This rod carries an air cylinder's force from its piston to the load. Datum: the front shoulder, where the load's fitting seats; z runs toward the piston.

- Front: a separate 3/4-16 UNF stud, 50.8 mm long, stands out 28.6 mm and is bonded in.
- Piston: seats on a shoulder at z = 219.1 mm and has a 3/4-16 thread through its 28.6 mm length. The rod must not stand out behind it.
- Bronze gland: 25.4 mm bore, with a lip seal and wiper. Retracted, its front is at z = 12.7 mm. It slides on over the front end.
- Push 3.5 kN, pull 2.6 kN. End-stop blows are estimated at 9 kN either way.
- Speed 300 mm/s, up to 20 double strokes a minute, two shifts.
- A spanner must be able to hold the rod, also when retracted.
- Build rate 1,000 a year.

Seals and bronze run on the shank for two shifts a day, so the surface decides the process. C45 is turned, induction hardened, ground to 25.34 mm, hard chromed and polished. The chrome brings it to running size in the gland.

The front 11.1 mm stays outside the gland even when retracted. It holds a 24.6 mm neck with flats 22.2 mm apart for a spanner, and a short taper that leads the seals on.

The stud's hole has 25 mm of thread for its 22.2 mm. At the flats only 1.6 mm of steel covers this thread, the thinnest wall here. The section still has about 173 mm², so 9 kN gives 52 MPa.

At the piston end, a 16.8 mm undercut lets the thread finish before the shoulder. Its 1 mm corner radii ease the stress from blows; 9 kN gives 41 MPa. The threaded end is 28 mm long and stops 0.6 mm inside the piston.

The part in CadQuery (millimetres):

```python
"""Piston rod."""

from math import radians, tan
import cadquery as cq

IN = 25.4
STROKE = 3 * IN  # net, as sold; the body has the NFPA lengths of a 6 in gross stroke, and stop tube and bosses fill the rest
LEAD_IN = 0.5
THREAD_CHAMFER = 1.2
ROD_THREAD = 3 / 4 * IN
HEAD_L = 1.5 * IN
DRILL_POINT = 140  # degrees
RETAINER_L = 3 / 8 * IN
BOSS_L = 1 / 4 * IN
PISTON_L = 1.125 * IN
STOP_L = 2.5 * IN
TUBE_L = PISTON_L + STOP_L + STROKE + 2 * BOSS_L
NOSE_SHOWN = 0.5 * IN
NOSE_L = NOSE_SHOWN + RETAINER_L
GLAND_BORE = 1 * IN
ROD_D = GLAND_BORE - 0.06  # ground size: 1 in f7 once chromed, in the gland's H8
ROD_SHOWN = 0.5 * IN
NECK_D, NECK_L, TAPER_L = 31 / 32 * IN, 5 / 16 * IN, 1 / 8 * IN
NECK_CHAMFER = 0.8
FLATS = 7 / 8 * IN
SPIGOT_L = 28  # the piston's thread
UNDERCUT_D, UNDERCUT_L, UNDERCUT_R = 16.8, 3.2, 1
TAP_DRILL, STUD_THREAD_L, STUD_HOLE_L = 17.5, 25, 30
CAP_X = HEAD_L + TUBE_L
PISTON_X = CAP_X - BOSS_L - PISTON_L
SHOULDER_X = -NOSE_L - ROD_SHOWN
SHANK_L = PISTON_X - SHOULDER_X
ROD_L = SHANK_L + SPIGOT_L


def half_section(*points):
    """A closed outline of (radius, z) points, to be revolved about z."""
    return cq.Workplane("XZ").polyline(points).close()


def drilled_section(d, depth, z=0):
    """A blind hole from z toward +z, with the drill's point."""
    return half_section((0, z), (d / 2, z), (d / 2, z + depth), (0, z + depth + point_length(d)))


def point_length(d):
    return d / 2 / tan(radians(DRILL_POINT / 2))


def round_edges(part, *circles):
    """The circles of diameter d at height z, for each (d, z)."""
    return part.edges("%CIRCLE").filter(
        lambda e: any(abs(e.radius() - d / 2) < 1e-3 and abs(e.Center().z - z) < 1e-3 for d, z in circles)
    )


rod = half_section(
    (0, 0), (NECK_D / 2, 0), (NECK_D / 2, NECK_L), (ROD_D / 2, NECK_L + TAPER_L), (ROD_D / 2, SHANK_L),
    (UNDERCUT_D / 2, SHANK_L), (UNDERCUT_D / 2, SHANK_L + UNDERCUT_L),
    (ROD_THREAD / 2, SHANK_L + UNDERCUT_L), (ROD_THREAD / 2, ROD_L), (0, ROD_L),
).revolve(360, (0, 0, 0), (0, 1, 0))
rod = round_edges(rod, (UNDERCUT_D, SHANK_L), (UNDERCUT_D, SHANK_L + UNDERCUT_L)).fillet(UNDERCUT_R)
rod = rod.cut(drilled_section(TAP_DRILL, STUD_HOLE_L).revolve(360, (0, 0, 0), (0, 1, 0)))
rod = rod.cut(cq.Workplane("XY").circle(ROD_THREAD / 2).extrude(STUD_THREAD_L))
rod = round_edges(rod, (NECK_D, 0)).chamfer(NECK_CHAMFER)
rod = round_edges(rod, (ROD_D, SHANK_L), (ROD_THREAD, 0)).chamfer(LEAD_IN)
rod = round_edges(rod, (ROD_THREAD, ROD_L)).chamfer(THREAD_CHAMFER)
rod = rod.cut(
    cq.Workplane("XY")
    .pushPoints([(side * (FLATS + ROD_D) / 2, 0) for side in (-1, 1)])
    .box(ROD_D, ROD_D, NECK_L, centered=(True, True, False))
)

result = rod
```
